- Stops the delivery reed of an air compressor from lifting too far or bending too sharply.
- Datum: axis of the M3 screw that holds the reed's root; y toward the port, z up from the reed's top.
- Reed: stainless spring strip, 0.2 mm thick and 10 mm wide, from y −5 to 24. It lifts off a 7 mm port centred at y 19, 1,400 times a minute.
- Wanted: 1 to 2 mm of lift over the port, with the reed's bending stress below 400 MPa.
- The root lies in a pocket 10.2 mm wide, which may also keep this part square.
- Screw head: 5.7 mm across.
- Free height above: 20 mm.
- Air up to 180 °C and 2.8 bar; some moisture.
- 40,000 a year.

A reed that strikes a stop only at its tip can still bend sharply at its root. I therefore give it a curve to roll onto. The underside starts to rise at y 5 with a radius of 61 mm, turns through 10° and runs on straight to the reed's tip at y 24. Lying on that curve, the reed is stressed to 190,000 × 0.2 / (2 × 61) = 311 MPa. Over the port's centre the lift is 1.5 mm.

The part is 304 stainless strip, 1 mm thick, because the air can be moist. It is blanked, curved over a form that allows for springback, and tumbled to take off the burrs. The curve must have no kink, or the reed would bend there.

The flat root is 10 mm wide, so the pocket keeps it in line with the reed, and a 3.2 mm hole takes the same screw.

The model, in FreeCAD:

```python
"""Restraint. The exhaust reed's keeper. The reed rolls onto its curved tail, which limits both its lift and its bending."""

import FreeCAD as App
import Part
from FreeCAD import Vector
from math import cos, radians, sin, tan

DRAFT = 2
REED_HOLE = 3.2
KEEPER_W, KEEPER_T, KEEPER_R, RESTRAINT_L = 10, 1, 1.5, 24
RESTRAINT_BEND, RESTRAINT_ANGLE = 60, 10  # inside radius and angle of the curve that begins at the exhaust reed's root
RESTRAINT_KNEE = KEEPER_W / 2 + (RESTRAINT_BEND + KEEPER_T) * tan(radians(RESTRAINT_ANGLE / 2))  # where its two straights would meet


def slope(length, angle=DRAFT):
    return length * tan(radians(angle))


half, knee = KEEPER_W / 2, RESTRAINT_KNEE
rise, upper = slope(RESTRAINT_L - knee, RESTRAINT_ANGLE), knee - slope(KEEPER_T, RESTRAINT_ANGLE / 2)
outer, bend = RESTRAINT_BEND + KEEPER_T, radians(RESTRAINT_ANGLE)


def point(y, z):
    return Vector(-KEEPER_W / 2, y, z)


def on_bend(radius, angle):
    return point(half + radius * sin(angle), outer - radius * cos(angle))


under = [on_bend(outer, angle) for angle in (0, bend / 2, bend)]
over = [on_bend(RESTRAINT_BEND, angle) for angle in (bend, bend / 2, 0)]
tip = [point(RESTRAINT_L, rise), point(RESTRAINT_L + upper - knee, rise + KEEPER_T)]
root = [point(-half, KEEPER_T), point(-half, 0)]

outline = Part.Wire([
    Part.makeLine(root[1], under[0]),
    Part.Arc(*under).toShape(),
    Part.makeLine(under[2], tip[0]),
    Part.makeLine(tip[0], tip[1]),
    Part.makeLine(tip[1], over[0]),
    Part.Arc(*over).toShape(),
    Part.makeLine(over[2], root[0]),
    Part.makeLine(root[0], root[1]),
])
side = Part.Face(outline).extrude(Vector(KEEPER_W, 0, 0))

plan = Part.makeBox(KEEPER_W, RESTRAINT_L + half, KEEPER_W, Vector(-KEEPER_W / 2, -half, 0))
plan = plan.makeFillet(KEEPER_R, [e for e in plan.Edges if e.BoundBox.ZLength > KEEPER_W / 2])

reed_hole = Part.makeCylinder(REED_HOLE / 2, 2 * KEEPER_W, Vector(0, 0, -KEEPER_W))

result = side.common(plan).cut(reed_hole)
Part.show(result)
```
